This part fixes a low-profile PCIe card to its host and frames two cable ports. Datum: x inward from the bracket's outer face, y up from the card's finger tips, z forward from the board's back; mm.

- Follow PCIe CEM, low profile: face from z -1.27 to 17.15, tongue tip at y -11.15, chassis shelf at y 68.05, chassis screw at x -6.35, z 16.5. Slots are 20.32 apart.
- The board is 1.57 thick and starts at x 1.9. It has 3.2 holes at x 9.4, y 8.95 and 63.35, for M3 x 4 screws from the front. Nothing may reach past z -2.67.
- Port cages, 11.25 (y) by 12.44 (z), pass through at y 26.45 and 46.45, z 7.79. Their sprung contacts need a 0.3 gap all round.
- Earth the card to the chassis and let air out.
- Seating a plug pushes the card inward with 62 N.
- 10,000 a year.

The standard fixes the outline and the 0.86 mm sheet, so the work lies in the bends and openings. Mild steel DC01 takes the 0.5 mm inside bends and drawn collars in a progressive die; nickel plating keeps its contact faces conductive.

Two tabs fold behind the board. The sheet alone would give an M3 screw 1.7 turns, so each tab has a collar 1 mm deep, which makes 1.86 mm of thread and stays inside the 2.67 limit. The port windows are 11.86 x 13.05 mm, which leaves the 0.3 mm gap. Eleven hexagonal vents, 2.6 mm across flats, let air out. A rib 3.5 mm deep stiffens the long edge opposite the tabs. A dimple under the flange bears on the chassis and earths the card.

The flange's ear ends at z 19.16, and the next card's tab starts at 19.46. The notch under the flange is the weak spot: I estimate 195 MPa under 62 N, against a yield that is typically 200 but may be as low as 140. It must be tested.

The model, in CadQuery:

```python
"""Bracket. Here x starts at the board's edge, 1.9 inward of the outer face; y and z are the brief's."""

from math import cos, radians, sin, tan
import cadquery as cq

BOARD_T = 1.57
KEY_X = 57.15
MOUNT_X = 7.5
MOUNT_YS = (8.95, 63.35)
SHEET, SHEET_R = 0.86, 0.5
FACE_X = KEY_X - 59.05
BRACKET_H, BRACKET_W, BRACKET_Z0, FLANGE_Y = 79.2, 18.42, -1.27, 68.05
BRACKET_Z1, TIP_Y = BRACKET_Z0 + BRACKET_W, FLANGE_Y - BRACKET_H
TONGUE_L, TONGUE_STEP, TONGUE_R, KICK_L, KICK = 7.74, 4.11, 1.9, 5.07, 5
FLANGE_L, FLANGE_DROP, CORNER_R = 11.84, 3.9, 1.27
SLOT_PITCH, NEST_GAP = 20.32, 0.3  # the flange's ear stops short of the next card's tab
FLANGE_Z0, FLANGE_Z1 = BRACKET_Z0 + 3.17, SLOT_PITCH - SHEET - NEST_GAP
SLOT_X, SLOT_Z, SLOT_W = FACE_X - 6.35, 16.5, 4.42  # for the chassis screw
DIMPLE_X, DIMPLE_Z, DIMPLE_D, DIMPLE_H = FACE_X - 7.6, 5.5, 1.2, 0.6
TAB_L, TAB_W, RELIEF, NOTCH_R = 12.57, 6.4, 1, 0.95  # tabs narrow enough for a round notch under the flange
MOUNT_THREAD, MOUNT_COLLAR = 3, 1  # tapped collars
RIB_Y0, RIB_Y1, RIB_W = 6.25, 62.5, 3.5
VENT_AF, VENT_ROW, VENT_PITCH, VENT_FIELD = 2.6, 4, 4.6, 22  # honeycomb vents between and beside the ports
PORT_W, PORT_H = 10.75, 11.94
PORT_YS = (26.45, 46.45)
CAGE_T = 0.25
CAGE_W, CAGE_H = PORT_W + 2 * CAGE_T, PORT_H + 2 * CAGE_T
COLLAR_T = 0.05
FINGER_ROOT, FINGER_CREST, FINGER_SLOPE = 2.9, 5.8, 5
FINGER_BOW = (FINGER_CREST - FINGER_ROOT) * tan(radians(FINGER_SLOPE))
WINDOW_W, WINDOW_H = (size + 2 * (COLLAR_T + FINGER_BOW) for size in (CAGE_W, CAGE_H))


def polar(radius, angle):
    return radius * cos(radians(angle)), radius * sin(radians(angle))


PORT_Z = BOARD_T + CAGE_H / 2
VENT_Y = sum(PORT_YS) / 2
VENTS = [(VENT_Y, PORT_Z + row * VENT_ROW) for row in (-1, 0, 1)] + [
    (VENT_Y + side * VENT_FIELD + step * VENT_PITCH / 2, PORT_Z + row * VENT_ROW)
    for side in (-1, 1) for step, row in ((0, -1), (-1, 0), (1, 0), (0, 1))]


def rounded(corners):
    """A face from corners that each have a radius of their own."""
    outline = cq.Wire.makePolygon([cq.Vector(x, y, 0) for x, y, _ in corners], close=True)
    sketch = cq.Sketch().face(outline)
    for x, y, radius in corners:
        if radius:
            sketch = sketch.vertices(cq.selectors.NearestToPointSelector((x, y, 0))).fillet(radius).reset()
    return sketch


def bent(points, thickness, radius):
    """The section of a bent strip, from its middle line and inside radius."""
    points = [cq.Vector(x, y, 0) for x, y in points]
    normals = [(b - a).normalized().cross(cq.Vector(0, 0, 1)) for a, b in zip(points, points[1:])]
    right, left = [], []
    for point, before, after in zip(points, normals[:1] + normals, normals + normals[-1:]):
        shift = (before + after) * (thickness / 2 / (1 + before.dot(after)))
        turn = before.cross(after).z
        if turn > 0:
            right_r, left_r = radius + thickness, radius
        elif turn < 0:
            right_r, left_r = radius, radius + thickness
        else:
            right_r, left_r = 0, 0
        right.append((point.x + shift.x, point.y + shift.y, right_r))
        left.append((point.x - shift.x, point.y - shift.y, left_r))
    return rounded(right + left[::-1])


def bracket_face(top):
    """Corners of the bracket's face in y and z, with the reliefs beside its bends."""
    z0, z1, tongue_y, nick = BRACKET_Z0, BRACKET_Z1, TIP_Y + TONGUE_L, 0.45
    low, high = MOUNT_YS
    rib_foot = z1 - SHEET - SHEET_R
    tab_z, rib_z = SHEET_R + RELIEF / 2, rib_foot - RELIEF / 2
    return [
        (TIP_Y, z1 - TONGUE_STEP, TONGUE_R), (TIP_Y, z0 + TONGUE_STEP, TONGUE_R), (tongue_y, z0 + TONGUE_STEP, nick),
        (tongue_y + TONGUE_STEP, z0, nick), (low - TAB_W / 2 - RELIEF, z0, nick), (low - TAB_W / 2 - RELIEF, tab_z, nick),
        (low - TAB_W / 2, tab_z, nick), (low - TAB_W / 2, SHEET_R, 0), (low + TAB_W / 2, SHEET_R, 0), (low + TAB_W / 2, tab_z, nick),
        (low + TAB_W / 2 + RELIEF, tab_z, nick), (low + TAB_W / 2 + RELIEF, z0, nick),
        (high - TAB_W / 2 - RELIEF, z0, nick), (high - TAB_W / 2 - RELIEF, tab_z, nick), (high - TAB_W / 2, tab_z, nick),
        (high - TAB_W / 2, SHEET_R, 0), (high + TAB_W / 2, SHEET_R, 0), (high + TAB_W / 2, FLANGE_Z0, NOTCH_R),
        (top, FLANGE_Z0, 0), (top, FLANGE_Z1, 0), (FLANGE_Y - FLANGE_DROP, FLANGE_Z1, CORNER_R),
        (FLANGE_Y - FLANGE_DROP, rib_z, nick), (RIB_Y1, rib_z, nick), (RIB_Y1, rib_foot, 0), (RIB_Y0, rib_foot, 0),
        (RIB_Y0, rib_z, nick), (RIB_Y0 - RELIEF, rib_z, nick), (RIB_Y0 - RELIEF, z1, nick),
        (tongue_y + TONGUE_STEP, z1, nick), (tongue_y, z1 - TONGUE_STEP, nick)]


middle, flange_end = FACE_X + SHEET / 2, FACE_X - FLANGE_L
kick_x, kick_y = polar(KICK_L, 270 - KICK)

# Face, with the top flange and the kicked tongue
strip = bent([(flange_end, FLANGE_Y + SHEET / 2), (middle, FLANGE_Y + SHEET / 2), (middle, TIP_Y + KICK_L),
              (middle + kick_x, TIP_Y + KICK_L + kick_y)], SHEET, SHEET_R)
outline = cq.Workplane("YZ").placeSketch(rounded(bracket_face(FLANGE_Y + 2 * SHEET))).extrude(flange_end - 1)
window = cq.Sketch().rect(WINDOW_W, WINDOW_H).vertices().fillet(SHEET_R).reset()
windows = cq.Workplane("YZ").pushPoints([(y, PORT_Z) for y in PORT_YS]).placeSketch(window).extrude(flange_end - 1)
vent = rounded([(*polar(VENT_AF / 2 / cos(radians(30)), angle), 0) for angle in range(0, 360, 60)])
vents = cq.Workplane("YZ").pushPoints(VENTS).placeSketch(vent).extrude(flange_end - 1)
bracket = (
    cq.Workplane("XY", origin=(0, 0, BRACKET_Z0))
    .placeSketch(strip)
    .extrude(FLANGE_Z1 - BRACKET_Z0)
    .intersect(outline)
    .cut(windows)
    .cut(vents)
    .edges("|Y and <X")
    .fillet(CORNER_R)
)

# Slot for the chassis screw, and the earthing dimple
slot = (
    cq.Workplane("XZ", origin=(0, FLANGE_Y, 0))
    .center(SLOT_X, SLOT_Z + SLOT_W)
    .slot2D(3 * SLOT_W, SLOT_W, 90)
    .extrude(-SHEET)
)
bump, hollow = (
    cq.Workplane(obj=cq.Solid.makeCone(DIMPLE_D / 2 + DIMPLE_H, DIMPLE_D / 2, DIMPLE_H,
                                       cq.Vector(DIMPLE_X, y, DIMPLE_Z), cq.Vector(0, -1, 0)))
    for y in (FLANGE_Y, FLANGE_Y + SHEET))
bracket = bracket.cut(slot).union(bump).cut(hollow)

# Stiffening rib
rib = bent([(middle, BRACKET_Z1 - 2), (middle, BRACKET_Z1 - SHEET / 2), (FACE_X + RIB_W, BRACKET_Z1 - SHEET / 2)], SHEET, SHEET_R)
bracket = bracket.union(cq.Workplane("XZ", origin=(0, RIB_Y1, 0)).placeSketch(rib).extrude(RIB_Y1 - RIB_Y0))

# Tabs behind the board, with tapped collars
tab = bent([(middle, 1), (middle, -SHEET / 2), (FACE_X + TAB_L, -SHEET / 2)], SHEET, SHEET_R)
for y in MOUNT_YS:
    bracket = bracket.union(cq.Workplane("XZ", origin=(0, y, 0)).placeSketch(tab).extrude(TAB_W / 2, both=True))
bracket = bracket.edges("|Z and >X").fillet(CORNER_R)
mounts = cq.Workplane("XY").pushPoints([(MOUNT_X, y) for y in MOUNT_YS])
collars = mounts.circle((MOUNT_THREAD + SHEET) / 2).extrude(-(SHEET + MOUNT_COLLAR))
threads = (
    cq.Workplane("XY")
    .pushPoints([(MOUNT_X, y) for y in MOUNT_YS])
    .circle(MOUNT_THREAD / 2)
    .extrude(-(SHEET + MOUNT_COLLAR))
)
bracket = bracket.union(collars).cut(threads)

result = bracket
```
